The battery box of a machinery skate is a folded channel of 1.5 mm stainless sheet, open at its ends. This part closes the right end against rain and chips, 300 times a year. From the box's middle and the floor, its outer face is at 359 mm and its foot on the channel's floor at 21.5. The channel's walls are 270.5 apart inside. A foam strip under the lid lies from 346 to 360 and must be squeezed to a top face at 155 high. A stiffener under the lid comes out to 345 and hangs down to 150.5. Toward the back the lid slopes down at 50 degrees; the seal's line leaves the level 34.8 mm before the channel's outer back face. The channel's back wall ends in a flange 10 mm wide, folded inward along that slope. The foam's push and the box's own weight load it, the latter through a plate welded to it beside the front wall.

The loads are small, so tightness decides. I use the same 1.5 mm stainless sheet as the channel: it welds to it without a weak side and needs no paint.

A bare edge of 1.5 mm seals less well on foam, so the level top is folded inward as a flange 13 mm wide. It reaches from the outer face at 359 to 346, the whole strip but its last millimetre, and stops 1 mm short of the lid's stiffener. The flange ends where the lid begins to slope. From there the wall's edge follows it at 50 degrees, and passes under the channel's back flange at the end. The cut that ends the flange and its bend also takes the upright edge down to 152, a notch 3 mm high and 2.5 mm long before the slope. The foam is squeezed by only 1.5 mm and would leave up to 0.7 mm of the notch open to rain, so the notch is filled with TIG weld and dressed flush with the 50 degree line.

The lower corners are cut to the channel's inside bends, so that the TIG seam is close all round. Laser cutting makes that outline at no extra cost, and one bend and the weld in that notch finish the piece.

The part in build123d (millimetres):

```python
"""Right end wall. x counts from the box's middle and z from the floor, but y from the skate's middle, 226 before the box's front face."""

import math
from build123d import *

SHEET = 1.5
BEND_R = 1.5
BOX_FRONT = 226
BOX_BOTTOM = 20
BOX_L = 718
LID_BACK = 502
LID_TOP = 160
LID_LAP = 2.5  # the lid's skirts hang outside the long walls, and shed water past them
BOX_BACK = LID_BACK - LID_LAP
BOX_Y, BOX_W, FLOOR_Z = (BOX_FRONT + BOX_BACK) / 2, BOX_BACK - BOX_FRONT, BOX_BOTTOM + SHEET
BEVEL_RUN, BEVEL_ANGLE = 35, 50
GASKET_SQUEEZED = 3.5
RIM_W, BACK_RIM_W, RIM_Z = 13, 10, LID_TOP - SHEET - GASKET_SQUEEZED  # the flanges of the end walls and the back wall under it
CUT = Mode.SUBTRACT


def block(x0, x1, y0, y1, z0, z1, mode=Mode.ADD):
    """A box between two corners."""
    with Locations(((x0 + x1) / 2, (y0 + y1) / 2, (z0 + z1) / 2)):
        Box(abs(x1 - x0), abs(y1 - y0), abs(z1 - z0), mode=mode)


def outline(points, plane=Plane.XZ):
    """A closed sketch; on XZ it is the half section (r, z) of a turned piece."""
    with BuildSketch(plane) as sketch:
        with BuildLine():
            Polyline(*points, close=True)
        make_face()
    return sketch.sketch


def bent(points, t, r, plane):
    """Section of folded sheet. The points are the sharp corners of one face; the metal lies to their left."""
    corners = [Vector(*p) for p in points]
    ways = [(b - a).normalized() for a, b in zip(corners, corners[1:])]
    lefts = [Vector(-w.Y, w.X) for w in ways]
    mitres = [lefts[0], *((a + b) / (1 + a.dot(b)) for a, b in zip(lefts, lefts[1:])), lefts[-1]]
    other = [p + m * t for p, m in zip(corners, mitres)]
    with BuildSketch(plane) as section:
        with BuildLine():
            Polyline(*corners, *reversed(other), close=True)
        make_face()
        for k in range(1, len(corners) - 1):
            turns_left = ways[k - 1].cross(ways[k]).Z > 0
            for p, outer in ((corners[k], turns_left), (other[k], not turns_left)):
                fillet(section.vertices().sort_by_distance(p)[0], r + t * outer)
    return section.sketch


SLOPE = math.radians(BEVEL_ANGLE)
RIM_KNEE = LID_BACK - BEVEL_RUN - (LID_TOP - RIM_Z) * math.tan(SLOPE / 2)
BACK_TOP = RIM_Z - (BOX_BACK - RIM_KNEE) * math.tan(SLOPE)


def under_bevel():
    """Side view of what is cut off an upright sheet so that it follows the lid's bevel."""
    return outline([(RIM_KNEE, RIM_Z), (BOX_BACK, BACK_TOP), (BOX_BACK, RIM_Z)], Plane.YZ)


def box_section():
    rim = (BOX_BACK - BACK_RIM_W * math.cos(SLOPE), BACK_TOP + BACK_RIM_W * math.sin(SLOPE))
    return bent([(BOX_FRONT, RIM_Z), (BOX_FRONT, BOX_BOTTOM), (BOX_BACK, BOX_BOTTOM), (BOX_BACK, BACK_TOP), rim], SHEET, BEND_R, Plane.YZ)


half = BOX_L / 2
with BuildPart() as wall:  # it fits the box's section, and is TIG welded tight all round
    fold = [(half, FLOOR_Z), (half, RIM_Z), (half - RIM_W, RIM_Z)]
    extrude(bent(fold, SHEET, BEND_R, Plane.XZ.offset(-BOX_Y)), BOX_W / 2 - SHEET, both=True)
    block(0, half, RIM_KNEE, BOX_BACK, RIM_Z - SHEET - BEND_R, RIM_Z, CUT)  # the flange ends at the lid's bevel
    block(half - SHEET, half, RIM_KNEE, BOX_BACK, RIM_Z - SHEET - BEND_R, RIM_Z)  # TIG weld fills the notch in the upright, dressed flush with the bevel
    extrude(under_bevel(), BOX_L, both=True, mode=CUT)
    extrude(box_section(), BOX_L, both=True, mode=CUT)

result = wall.part
```
